Where a drone's cross tube meets a landing leg, two mirrored halves close round both tubes; design one half. Both tubes are 18 mm outside and their axes cross at the datum. The leg runs straight through, leaning 14.7° from square to the cross tube, with its foot outward. The cross tube stops 13 mm short of the crossing and has a 3.4 mm hole for an M3 bolt at 22 mm, square to the plane of the two tubes. The leg has no hole and must not get one. Tank and battery pull the joint down with about 100 N in a sharp climb. Expect spray, mud and 2,000 pieces a year.

Two round seats that meet at an odd angle are awkward to machine but free in a mould, so I injection mould the half in glass-filled nylon, PA6-GF30, which also won't corrode in spray.

The shell is 2.5 mm thick round the leg, over a length of 24 mm, and about 2.2 mm round the cross tube, which it covers to 34 mm from the crossing. Outer faces have draft from the parting.

The cross tube is held by the bolt through its hole, with a flat boss for its head or nut. The leg is held by friction only. An ear beyond it takes a second M3 bolt, 14.5 mm from the leg's axis, and each half stops 0.3 mm short of the parting plane, so that the bolts squeeze the tubes before the halves meet. A squeeze of 500 N with friction of 0.15 on two sides holds 150 N, against a pull of 100 N.

The model, in build123d:

```python
"""Left tee."""

import math
from build123d import *

ARM_Z = 570  # arm axes above the floor
M3_CLEAR = 3.4
BAND_EAR_H, BRACE_GAP, BRACE_T = 4.5, 9, 3  # from a drone arm's axis down to the brace that carries the leg; room between the brace's two strips, and their thickness
BRACE_U = 208
LEG_V = 58
LEG_SOCKET_HEAD = 6
BRACE_TOP = ARM_Z - BAND_EAR_H
BRACE_BOTTOM = BRACE_TOP - BRACE_GAP - 2 * BRACE_T
LEG_D = 18
LEG_X = BRACE_U * math.cos(math.radians(30)) - LEG_V * math.sin(math.radians(30))
LEG_Y = BRACE_U * math.sin(math.radians(30)) + LEG_V * math.cos(math.radians(30))
KNEE_Z, SKID_X, FOOT_Y, SKID_Y = 420, 264, 315, 160
FOAM_D = 40
SKID_Z = FOAM_D / 2
TEE_D, TEE_L, TEE_REACH, TEE_GAP, TEE_EAR, TEE_EAR_H, TEE_BOLT, TEE_BOSS = 23, 24, 34, 0.3, 14.5, 4, 22, 7.5
LEG_PATH = [Vector(LEG_X, LEG_Y, BRACE_BOTTOM - LEG_SOCKET_HEAD), Vector(LEG_X, LEG_Y, KNEE_Z), Vector(SKID_X, FOOT_Y, SKID_Z), Vector(SKID_X, SKID_Y, SKID_Z)]
LEG_WAY = (LEG_PATH[2] - LEG_PATH[1]).normalized()
TEE_LEAN = math.degrees(math.asin(LEG_WAY.X))
UP = (Align.CENTER, Align.CENTER, Align.MIN)


def sin(angle):
    return math.sin(math.radians(angle))


def cos(angle):
    return math.cos(math.radians(angle))


def tan(angle):
    return math.tan(math.radians(angle))


def polar(r, angle, side=0):
    return (r * cos(angle) - side * sin(angle), r * sin(angle) + side * cos(angle))


def half_section(points, plane=Plane.XZ):
    """The outline that a turned piece is revolved from."""
    with BuildSketch(plane) as outline:
        with BuildLine():
            Polyline(*points, close=True)
        make_face()
    return outline.sketch


TEE_SCREWS = [polar(TEE_EAR, -TEE_LEAN), (-TEE_BOLT, 0)]


def tee_body():
    """Half a tee above its parting: the cross tube leaves along -x, the leg runs down toward +y."""
    r, lean = TEE_D / 2, TEE_D / 2 * tan(2)
    with BuildPart() as barrel:
        revolve(half_section([(0, -TEE_L / 2 - lean), (r, -TEE_L / 2), (r, TEE_L / 2), (0, TEE_L / 2 + lean)], Plane.XY), Axis.Y)
    with BuildPart() as body:
        add(barrel.part, rotation=(0, 0, -TEE_LEAN))
        revolve(half_section([(-3, 0), (-3, r - 0.3), (-TEE_REACH, r - 0.3), (-TEE_REACH - lean, 0)], Plane.XY), Axis.X)
        with BuildSketch(Plane.XY.rotated((0, 0, -TEE_LEAN))):
            with Locations((TEE_EAR - 2, 0)):
                SlotCenterToCenter(4, TEE_BOSS + 1)
        extrude(amount=TEE_EAR_H, taper=2)
        with Locations(TEE_SCREWS[1]):
            Cone(TEE_BOSS / 2 + 0.5, TEE_BOSS / 2, r + 0.5, align=UP)
        split(bisect_by=Plane.XY.offset(TEE_GAP))
    return body.part


def tee_seats():
    with BuildPart() as seats:
        with Locations(Rot(0, 0, -TEE_LEAN) * Rot(90, 0, 0)):
            Cylinder(LEG_D / 2, 1.5 * TEE_L)
        with Locations(Rot(0, -90, 0)):
            Cylinder(LEG_D / 2 - 0.01, TEE_REACH + 5, align=UP)
    return seats.part


def make_right_tee():
    with BuildPart() as tee:
        add(tee_body())
        add(tee_seats(), mode=Mode.SUBTRACT)
        with Locations(*TEE_SCREWS):
            Hole(M3_CLEAR / 2)
    return tee.part


shape = make_right_tee()

with BuildPart() as other:
    add(shape)
    mirror(about=Plane.YZ, mode=Mode.REPLACE)

result = other.part
```
